- Covers a leg's hip on a display figure, so that no finger reaches the joint and no steel shows.
- Datum: the hip's level axis, at the middle of the fork.
- It closes on a round flange, 68 mm across and 6 mm thick, whose top is 68 mm above the datum.
- Inside: fork, pin and, in four of the hips, a lever that leaves up through the flange. They stay within 29.5 mm of the datum below the axis and within 33.5 mm of the upright centre line above it.
- A leg leaves on one side. Its soft root is about 54 x 52 mm thick, 52 mm from the datum.
- At rest the legs rise 15 to 18.5 degrees. Four of the eight swing up by as much as 14 more, 20 times a minute.
- One piece should fit all eight hips, and go on after them but before the legs, which plug on to 22 mm stubs.
- Indoors, 400 a year.

It has to stretch over the fork, fold with the leg and spring back, so it is natural rubber with a 1.8 mm wall, pressed in a mould. The thin wall strips off the cores.

Below the axis it is half a ball of 71 mm, which leaves almost 5 mm round the pin's ends. Above, it runs straight up to the flange. Its mouth is 67.4 mm inside, 0.6 less than the flange, so it grips before it is tied.

A short tapered neck leaves at 16.5 degrees, close to the middle of the four resting angles, so one mould serves all eight hips. It narrows to 54.4 mm inside, 52 mm from the datum, and lies close round the leg.

On a moving leg the neck's end rises 52 × (sin 30.5° − sin 16.5°) = 12 mm, and the wall above it folds. How long the rubber stands that has to be tested.

CAD program (build123d, mm):

```python
"""Hip cup. A closed boot over the fork and the lever. Its neck hugs the leg's root and rises 12 mm with it, while the thin wall above it folds."""

from build123d import *

BASE = (Align.CENTER, Align.CENTER, Align.MIN)
FLOOR_Z = 386  # top of the flange, above the floor
HIP_Z = 318  # the datum, above the floor
FLANGE_D = 68
CUP_D, CUP_GRIP = 71, 0.6  # the cup is moulded tighter than its flange
NECK_RISE, NECK = 16.5, [(10, 66), (52, 58)]  # its neck round the leg's root, as (x, diameter)
CUP_WALL = (CUP_D - FLANGE_D + CUP_GRIP) / 2


def hip_cup_body(wall=0):
    with BuildPart() as body:
        Sphere(CUP_D / 2 - wall, arc_size2=0, align=None)
        Cylinder(CUP_D / 2 - wall, FLOOR_Z - HIP_Z, align=BASE)
        (start, wide), (end, narrow) = NECK
        with Locations(Rot(0, 90 - NECK_RISE, 0) * Pos(0, 0, start)):
            Cone(wide / 2 - wall, narrow / 2 - wall, end - start, align=BASE)
    return body.part


with BuildPart() as cup:
    add(hip_cup_body())
    add(hip_cup_body(CUP_WALL), mode=Mode.SUBTRACT)

result = cup.part
```
